Wanted is the moving half of a drone arm's folding joint, which links a 35 mm outer tube to a fixed half and carries 110 N of lift acting 433 mm outboard of the hinge pin. From the pin's station on the arm's axis, x outboard, it butts on a 45 mm ring at x = 27 and turns on a vertical 5.96 mm pin at y = −28, in a 20 mm fork that is open toward −y and whose back wall at x = −8.5 must stop the arm after 112° of clockwise fold, with two nylon washers, 12 x 1.6 mm. A union nut bored 42.4 mm, narrowing to 39.2 mm, pulls on it at x = 45 and squeezes a 40 x 1.5 mm O-ring at x = 41, the tube starts at x = 31 with a 3 mm pin from above at x = 35.5, and the cable grommet needs an 18 mm hole in a 4 mm wall; the yearly need is 720, for outdoor use.

Flight load should go through the butt face and the nut, and the pin should only guide the fold. I mill the piece from 7075, since tongue and barrel need cuts from several sides.

A 42 mm collar ends at x = 45 in a shoulder for the nut; beyond it the barrel is 39 mm. The tube is bonded 36 mm deep in a 35.2 mm bore and pinned. Just outside the shoulder the barrel sees 110 N × 388 mm = 43 N m, which over 1960 mm³ is 22 MPa.

Behind the face only a tongue remains, 19.2 mm high, ending in a knuckle of 8 mm radius. Pockets 1.4 mm deep and 11.8 mm across grip the washers, which stand 0.2 mm proud on each side and leave 0.4 mm of end play in the fork. This keeps the metal faces apart as the arm swings.

A flat heel on the knuckle meets the fork's back wall squarely at 112°. Small chamfers on the knuckle lead it into the fork.

CAD program (build123d, mm):

```python
"""Outer seat."""

from math import cos, radians, sin
from build123d import *

LEAD = 0.5  # lead-in chamfers
GLUE_PLAY = 0.2
PRESS = 0.02
DOWEL_D = 3
TUBE_D = 35
HINGE_Y = -28
FOLD = 112
BUTT_X = 27
FORK_BACK = -8.5
TONGUE_H, TONGUE_Y, KNUCKLE_R, KNUCKLE_LEAD, WASHER_SEAT = 19.2, -11, 8, 0.4, (11.8, 1.4)  # each seat grips a 12 x 1.6 nylon washer, which stands 0.2 proud; the fork leaves them 0.4 of end play
COLLAR_D, COLLAR_X, BARREL_D, BARREL_X, BARREL_FLOOR, WIRE_BORE = 42, 45, 39, 67, 31, 18
ORING_X = 41
ORING_BORE = 40
ORING_GROOVE = 2.1
TUBE_PIN_X = 35.5
PIN_D = 6
BASE = (Align.CENTER, Align.CENTER, Align.MIN)
HANG = (Align.CENTER, Align.CENTER, Align.MAX)
CUT = Mode.SUBTRACT


def polar(r, angle):
    return (r * cos(radians(angle)), r * sin(radians(angle)))


def turned(point, angle):
    return (point[0] * cos(radians(angle)) - point[1] * sin(radians(angle)), point[0] * sin(radians(angle)) + point[1] * cos(radians(angle)))


def outline(points, plane=Plane.XY):
    """A sketch through (x, y) or (x, y, corner radius) points."""
    with BuildSketch(plane) as sketch:
        with BuildLine():
            Polyline([p[:2] for p in points], close=True)
        make_face()
        for x, y, radius in (p for p in points if len(p) == 3):
            fillet(sketch.vertices().sort_by_distance((x, y, 0))[0], radius)
    return sketch.sketch


def spun(points):
    """The half section of a round piece, from (radius, z) points."""
    return outline(points, Plane.XZ)


def facing(origin, normal):
    return Location(Plane(origin, z_dir=normal))


def socket_bore(d, depth):
    """A flat-bottomed bore from z = 0 down, with its lead-in."""
    with BuildPart() as p:
        revolve(spun([(0, 0), (d / 2 + LEAD, 0), (d / 2, -LEAD), (d / 2, -depth), (0, -depth)]), Axis.Z)
    return p.part


def radial(x, angle, r=0):
    """A place on a tube along x, whose z points outward."""
    return Rot(-angle, 0, 0) * Pos(x, 0, r)


HEEL = [turned((FORK_BACK, y), FOLD) for y in (-3, -7)]  # the knuckle's flat, which meets the fork's back when the arm is folded
HEEL_X, KNUCKLE_ARC = HEEL[1][0], (140, 280)


def knuckle_sketch():
    with BuildSketch() as s:
        with Locations((0, HINGE_Y)):
            Circle(KNUCKLE_R)
        back, under = (polar(KNUCKLE_R, angle) for angle in KNUCKLE_ARC)
        Polygon((back[0], HINGE_Y + back[1]), (under[0], HINGE_Y + under[1]), *((x, HINGE_Y + y) for x, y in HEEL), (HEEL_X, TONGUE_Y), (2.5, TONGUE_Y), align=None)
    return s.sketch


collar, barrel, groove = COLLAR_D / 2, BARREL_D / 2, ORING_GROOVE / 2
with BuildPart() as p:
    revolve(outline([(HEEL_X, 0), (HEEL_X, collar), (ORING_X - groove, collar), (ORING_X - groove, ORING_BORE / 2), (ORING_X + groove, ORING_BORE / 2),
                     (ORING_X + groove, collar), (COLLAR_X, collar), (COLLAR_X, barrel), (BARREL_X - LEAD, barrel), (BARREL_X, barrel - LEAD), (BARREL_X, 0)]), Axis.X)
    # only the tongue is left behind the butt face
    with BuildSketch(Plane.YZ.offset(BUTT_X)):
        Circle(COLLAR_D)
        with Locations((TONGUE_Y, 0)):
            Rectangle(20, TONGUE_H, align=(Align.MAX, Align.CENTER), mode=CUT)
    extrude(amount=-BUTT_X, mode=CUT)
    extrude(knuckle_sketch(), TONGUE_H / 2, both=True)
    for side in (1, -1):  # the knuckle's lead-in to the fork
        r, z = KNUCKLE_R + KNUCKLE_LEAD, side * (TONGUE_H / 2 + KNUCKLE_LEAD)
        edge = spun([(r - 3 * KNUCKLE_LEAD, z), (r, z), (r, z - side * 3 * KNUCKLE_LEAD)])
        revolve(Pos(0, HINGE_Y) * Rot(0, 0, KNUCKLE_ARC[0]) * edge, Axis((0, HINGE_Y, 0), (0, 0, 1)), KNUCKLE_ARC[1] - KNUCKLE_ARC[0], mode=CUT)
    with Locations(facing((BARREL_X, 0, 0), (1, 0, 0))):
        add(socket_bore(TUBE_D + GLUE_PLAY, BARREL_X - BARREL_FLOOR), mode=CUT)
        Cylinder(WIRE_BORE / 2, BARREL_X - BUTT_X, align=HANG, mode=CUT)
    with Locations((0, HINGE_Y)):
        Hole(PIN_D / 2)
    with Locations(Rot(0, 0, 0), Rot(0, 180, 0)), Locations((0, HINGE_Y, TONGUE_H / 2)):
        Cylinder(WASHER_SEAT[0] / 2, WASHER_SEAT[1], align=HANG, mode=CUT)
    with Locations(radial(TUBE_PIN_X, 0)):
        Cylinder((DOWEL_D - PRESS) / 2, COLLAR_D, align=BASE, mode=CUT)

result = p.part
```
